Under a cabinet's plinth lies a flat frame that widens its stance. This is the frame's right-hand rail, 510 mm from the front edge to the rear. Measure from its outer edge and its underside.

- Front rail: 75 mm wide and 32 thick, meeting this one at a 45° mitre. Two 8 mm dowel holes, 21 deep, stand square to the mitre, 38 and 58 mm from the outer edge and 16 mm up. Dowels are 40 long. Its outer edge is rounded 12 mm above and 2 mm below, and the line must run on round the corner.
- Rear rail: 75 mm wide and flush with the rear. A lap 25 mm long and 16 thick reaches in from below, beginning 50 mm from the outer edge. Its corners are square.
- The plinth's side board stands on the rail from 35 to 53 mm and brings down about 1.3 kN.
- Glides under the front and rear rails hold the frame 5 mm off the floor. None stands under this rail, so its two joints carry it.
- A screwdriver passes 125 mm in and needs 25 mm round it.
- Visible, stained oak; 300 a year, with stock cutters.

The edge is seen and gets kicked, so the rail is solid oak with its grain lengthwise. A section of 75 × 32 mm matches the front rail at the mitre and stays 25 mm clear of the screwdriver's space. Under 475 × 18 mm of plinth board, 1.3 kN presses with about 0.15 MPa. The rail also spans between its joints: spread over the full 510 mm, the load bends it with 1300 × 510 / 8 = 83,000 N·mm, or about 6.5 MPa, where oak breaks at about 90. Each joint takes 0.65 kN, about 0.2 MPa on the mitre's 106 × 32 mm and 0.35 MPa on the lap's 75 × 25 mm. But the board's middle is 44 mm in and the lap's 62.5, so the load also tips the rail outward, with 650 × 18.5 = 12,000 N·mm. On the lap's 75 × 25² / 6 = 7,800 mm³ that is 1.5 MPa, which makes about 1.9 MPa of pressure at the lap's end and 1.2 MPa of pull at its root. The lap must therefore be glued, and then it holds: across the grain, oak takes about 7 MPa in pressure and 4 in pull.

The mitre has two dowel holes, 21 mm deep and square to its face, so the dowels also line up the mouldings. The outer edge has the same 12 and 2 mm roundings.

At the rear, a housing in the underside takes the lap. It is 16 mm deep and 25.2 wide. The router leaves a 5.5 mm corner, which a square lap would hit, so the housing is 80.5 mm long and the curve lies beyond the 75 mm rail. Half the thickness remains above it, and no joint shows from the side.

The part in CadQuery (millimetres):

```python
"""Right foot side."""

import math

import cadquery as cq

DEPTH = 485
EASE = 2
POCKET_R = 5.5  # corners of routed pockets
PLAY = 0.2
PLINTH_SETBACK = 10
FOOT_T, FOOT_REACH, FOOT_R = 32, 35, 12
FOOT_W = 75
LAP = 25
MITRE_DOWELS = (38, 58)  # from the foot's outer edge
DOWEL_D = 8
DOWEL_IN_FOOT = 21
PLINTH_D = DEPTH - PLINTH_SETBACK
FOOT_D = PLINTH_D + FOOT_REACH

rail = (
    cq.Workplane("XY")
    .box(FOOT_D, FOOT_W, FOOT_T, centered=(True, False, False))
    .faces("<Y").edges(">Z").fillet(FOOT_R)
    .faces("<Y").edges("<Z").fillet(EASE)
)

# mitre at the front end
mitre = (
    cq.Workplane("XY")
    .polyline([(-FOOT_D / 2, 0), (-FOOT_D / 2 + FOOT_W, FOOT_W), (-FOOT_D / 2, FOOT_W)])
    .close()
    .extrude(FOOT_T)
)

# dowel holes, square to the mitre
mitre_face = cq.Plane(origin=(-FOOT_D / 2, 0, FOOT_T / 2), xDir=(1, 1, 0), normal=(-1, 1, 0))
dowels = (
    cq.Workplane(mitre_face)
    .pushPoints([(d * math.sqrt(2), 0) for d in MITRE_DOWELS])
    .circle(DOWEL_D / 2)
    .extrude(-DOWEL_IN_FOOT)
)

# housing for the rear rail's lap
housing = (
    cq.Workplane("XY", origin=(FOOT_D / 2, FOOT_W, 0))
    .rect(2 * (FOOT_W + POCKET_R), 2 * (LAP + PLAY))
    .extrude(FOOT_T / 2)
    .edges("|Z").fillet(POCKET_R)
)

result = rail.cut(mitre).cut(dowels).cut(housing)
```
